- Holds the moving end of a cable chain above the rear cross tube of a lift carriage.
- Datum: the tube's rear face and lower edge, on the chain's centre line.
- The tube is 140 mm high with a 5 mm steel wall.
- The chain's end bracket is 92 mm wide and takes two M6 screws, 48 mm apart, 513 mm above the datum. It reaches up to 535 mm.
- From the bracket the chain hangs straight down past this part, only 6 mm behind the face that the bracket stands on.
- Chain and cables pull with up to 50 N in any direction.
- It rides up and down at 2 m/s, so its mass counts.
- 40 a year.

With the chain running 6 mm away, the rear face must be flat and clear over its whole height. That makes this a plain plate, with countersunk screws: four M5 in two rows, 90 mm apart, into the tube's wall.

The plate is 10 mm thick, enough for a countersunk head and for ten turns of the bracket's M6 threads. It is 70 mm wide below and flares to 100 mm at the top, behind the 92 mm bracket. The 50 N pull at 513 mm bends it over the tube's top edge with 50 x 0.373 = 19 N m, which is 16 MPa.

Aluminium 6061 carries that easily and weighs 1.1 kg, where steel would add 2 kg to the lifted mass. The outline is cut by laser and the holes are drilled in a jig.

The model, in CadQuery:

```python
"""Chain upright."""

import cadquery as cq

CLEARANCE = {3: 3.4, 4: 4.5, 5: 5.5, 6: 6.6, 8: 9, 10: 11, 12: 13.5, 16: 17.5}
FRAME_LOW = 390
CHAIN_PITCH = 33.3
MOVING_LINKS = 10
CHAIN_LOOP_Z = 542
CHAIN_END, UPRIGHT_T = 50, 10
UPRIGHT_BOLT_M, CHAIN_BOLT_M = 5, 6
CHAIN_TOP = CHAIN_LOOP_Z + MOVING_LINKS * CHAIN_PITCH

upright_bolts = [(x, z - FRAME_LOW) for x in (-20, 20) for z in (415, 505)]
chain_bolts = [(x, CHAIN_TOP + 28 - FRAME_LOW) for x in (-24, 24)]

top = round(CHAIN_TOP) + CHAIN_END - FRAME_LOW
half = [(35, 8), (35, top - 150), (50, top - 110), (50, top - 5)]

upright = (
    cq.Workplane("XY")
    .polyline(half + [(-x, y) for x, y in reversed(half)])
    .close()
    .extrude(UPRIGHT_T)
)

# rounded corners: the waist, the foot and the top
upright = upright.edges("|Z and (not <Y) and (not >Y)").fillet(20)
upright = upright.edges("|Z and <Y").fillet(5)
upright = upright.edges("|Z and >Y").fillet(8)

# countersunk holes to the frame, tapped holes for the chain's end bracket
upright = (
    upright.faces(">Z")
    .workplane(origin=(0, 0, 0))
    .pushPoints(upright_bolts)
    .cskHole(CLEARANCE[UPRIGHT_BOLT_M], 2.24 * UPRIGHT_BOLT_M, 90)
    .pushPoints(chain_bolts)
    .hole(CHAIN_BOLT_M)
)

result = upright
```
